A crawler's track hangs from its chassis by two long hinges. This is the track's half of the inner one. Datum: the middle of the hinge pin; x points away from the track, y along the pin, z up.

- Pin: 10 mm. Chassis links hold it with inner faces at y ±51.5. A sleeve 43 mm long and 22 mm across sits on its middle.
- Track side: flat at x 0 from z −18.1 down, but for a recess 4.1 mm deep from z −35.2 to −61.2, at y below −26.5; above z −18.1 it slopes away at 45°.
- M6 threads in the side at z −28.7, at y −50, −16.5 and 16.5. On the other track threads and recess lie end for end; the same part must fit.
- A cable runs below z −45.
- Fully folded, a chassis bar touches a circle of 11 mm radius round the pin.
- Load: 500 N across the pin, 260 N along it.
- Gritty water. 120 a year.

The pin lies in the plane of the track's side, so the bracket is an 11 mm plate that curls over the sloping edge into a knuckle. I mill the section from 6061 and bore the bush seats from each end.

The knuckle's radius is 11 mm, all that the chassis bar allows. It ends at y ±50.4, which leaves room for a bush flange and 0.1 mm play. A 44 mm notch in the middle takes the sleeve. Flanged polymer bushes, 10 × 9 mm, carry 500 / 180 = 2.8 MPa.

The plate below is longer, 127 mm, to spread the screws. It has four counterbored M6 holes in a symmetric row; three are used, whichever way round the bracket sits. A pull of 500 N away from the track tips it about its lower edge. Over the recess that edge has nothing to bear on, so I leave the screw there out of the sum, though it is fitted: 500 × 41.5 / 12.8 / 2 = 810 N on each of the other two.

The lower edge stops at z −41.5, above the cable. Three 5 mm holes lie between the screws.

CAD program (build123d, mm):

```python
"""Inner bracket. About its pin; +x is away from the track."""

import math
from functools import cache
from build123d import *

CLEARANCE = {2: 2.4, 2.5: 2.9, 3: 3.4, 4: 4.5, 5: 5.5, 6: 6.6, 8: 9}
COUNTERBORE = {2: 4.3, 2.5: 5, 3: 6, 4: 7.6, 5: 9.5, 6: 11, 8: 14.5}
LEAD_IN = 0.5
BUSH_D = 12
BUSH_L = 9
FLANGE_T = 1
END_PLAY = 0.1
GAP = FLANGE_T + END_PLAY
KNUCKLE_R = 11
TRACK_X = 121.5
AXLE_Z = 50.8
SIDE_X = 38.1
MOUNT_Z = 19.5
BRACKET_HOLES = (-50, -16.5, 16.5, 50)  # along y, from the middle of the pin
CHASSIS_Z = 147
LINK_Y = 63.5
INNER_PIN = (TRACK_X - SIDE_X, -48)
SLEEVE_Y = 22  # half the notch in the inner bracket's knuckle, which a sleeve fills
LOWER_Y = 51.5
X, Y, Z, CUT = Vector(1, 0, 0), Vector(0, 1, 0), Vector(0, 0, 1), Mode.SUBTRACT


def at(point, way=Z, x_dir=None):
    """A place whose z points along way."""
    return Location(Plane(origin=point, z_dir=way, x_dir=x_dir or (Y if abs(Vector(way).X) > 0.9 else X - Vector(way) * Vector(way).X)))


def joined(bends):
    """The face inside a ring of arcs (start, middle, end) with straight lines between them."""
    edges = []
    for (a, m, b), (c, _, _) in zip(bends, bends[1:] + bends[:1]):
        straight = (b - c).length > 1e-4
        if (a - b).length > 1e-4:
            edges.append(Edge.make_three_point_arc(a, m, b if straight else c))
        if straight:
            edges.append(Edge.make_line(b, c))
    with BuildSketch() as sketch:
        make_face(edges)
    return sketch.sketch


def outline(*corners):
    """A polygon of corners (u, v), or (u, v, radius) where one is rounded."""
    points, bends = [Vector(c[0], c[1]) for c in corners], []
    for k, (p, corner) in enumerate(zip(points, corners)):
        if len(corner) == 2:
            bends.append((p, p, p))
            continue
        a, b, r = (points[k - 1] - p).normalized(), (points[(k + 1) % len(points)] - p).normalized(), corner[2]
        half = math.acos(a.dot(b)) / 2
        bends.append((p + a * (r / math.tan(half)), p + (a + b).normalized() * (r / math.sin(half) - r), p + b * (r / math.tan(half))))
    return joined(bends)


def wrap(*circles):
    """A band led anticlockwise round circles (u, v, radius); a negative radius makes a hollow, 0 a corner."""
    normals, bends = [], []
    for (u, v, r), (p, q, s) in zip(circles, circles[1:] + circles[:1]):
        normals.append(math.atan2(q - v, p - u) - math.acos(max(-1, min(1, (r - s) / math.hypot(p - u, q - v)))))
    for k, (u, v, r) in enumerate(circles):
        start, turn = normals[k - 1], (normals[k] - normals[k - 1]) % math.tau - (math.tau if r < 0 else 0)
        bends.append(tuple(Vector(u + r * math.cos(start + f * turn), v + r * math.sin(start + f * turn)) for f in (0, 0.5, 1)))
    return joined(bends)


def frame(u0, v0, u1, v1, r=0, grow=0):
    """A rectangle between two corners, rounded by r and grown all round."""
    u0, u1, v0, v1 = min(u0, u1) - grow, max(u0, u1) + grow, min(v0, v1) - grow, max(v0, v1) + grow
    return outline(*[(u, v, r + grow) if r else (u, v) for u, v in ((u0, v0), (u1, v0), (u1, v1), (u0, v1))])


def along_x(sketch, a, b, mode=Mode.ADD):
    """Extrudes a sketch in y and z from x = a to b."""
    extrude(Plane.YZ.offset(a) * sketch, amount=b - a, dir=X, mode=mode)


def along_y(sketch, a, b, mode=Mode.ADD):
    """Extrudes a sketch in x and z from y = a to b."""
    extrude(Plane.XZ.offset(-a) * sketch, amount=b - a, dir=Y, mode=mode)


def turned(*corners, axis=Axis.Z, mode=Mode.ADD):
    """Revolves an outline of (radius, place along the axis)."""
    revolve((Plane.XZ if axis == Axis.Z else Plane.XY) * outline(*corners), axis, mode=mode)


@cache
def cutter(*profile):
    with BuildPart() as tool:
        turned((0, profile[0][1]), *profile, *([(0, profile[-1][1])] if profile[-1][0] else []))
    return tool.part


def sunk(points, way, *profile):
    """Cuts a hole of (radius, depth) steps at each point, going in along way."""
    add([at(p, way) * cutter(*profile) for p in points], mode=CUT)


def point_of(d):
    return d / 2 * math.tan(math.radians(20))


def drilled(points, way, d, depth):
    sunk(points, way, (d / 2, 0), (d / 2, depth), (0, depth + point_of(d)))


def bored(points, way, d, depth, through=False):
    """A seat with a lead-in, at both ends if it goes through."""
    r = d / 2
    sunk(points, way, (r + LEAD_IN, 0), (r, LEAD_IN), *([(r, depth - LEAD_IN), (r + LEAD_IN, depth)] if through else [(r, depth)]))


def screw_holes(points, way, d, length, sink=0):
    """Clearance holes, counterbored sink deep."""
    head = [(COUNTERBORE[d] / 2, 0), (COUNTERBORE[d] / 2, sink)] if sink else []
    sunk(points, way, *head, (CLEARANCE[d] / 2, sink), (CLEARANCE[d] / 2, length))


def on_track(pin):
    """A pivot of the chassis, in the left track's x and z."""
    return pin[0] - TRACK_X, pin[1] + CHASSIS_Z - AXLE_Z


def knuckle_plate(pin, face, out, bottom):
    """The section of a plate that lies on a track's side at x = face and ends above in a knuckle."""
    (x, z), blend = pin, 6.5
    drop = math.sqrt((KNUCKLE_R + blend) ** 2 - (x - face + blend) ** 2)
    return wrap((face, bottom, 0), (out - 1.5, bottom, 0), (out, bottom + 1.5, 0), (x, z, KNUCKLE_R), (face - blend, z - drop, -blend))


drop, half, bottom = on_track(INNER_PIN)[1], LOWER_Y - GAP, -41.5
with BuildPart() as p:
    along_y(knuckle_plate((0, 0), 0, KNUCKLE_R, bottom), -LINK_Y, LINK_Y)
    for k in (-1, 1):
        along_x(frame(k * half, -KNUCKLE_R - 1.5, k * (LINK_Y + 10), 20, 2.5), -KNUCKLE_R, KNUCKLE_R, CUT)
        bored([(0, k * half, 0)], Y * -k, BUSH_D, BUSH_L + 1)
    drilled([(0, -half, 0)], Y, 10.5, 2 * half)
    along_x(frame(-SLEEVE_Y, -KNUCKLE_R - 1.5, SLEEVE_Y, 20, 2.5), -KNUCKLE_R, KNUCKLE_R, CUT)
    screw_holes([(KNUCKLE_R, y, MOUNT_Z - drop) for y in BRACKET_HOLES], -X, 6, KNUCKLE_R, 6.4)
    drilled([(KNUCKLE_R, y, MOUNT_Z - drop) for y in (-33.5, 0, 33.5)], -X, 5, KNUCKLE_R)

result = p.part
```
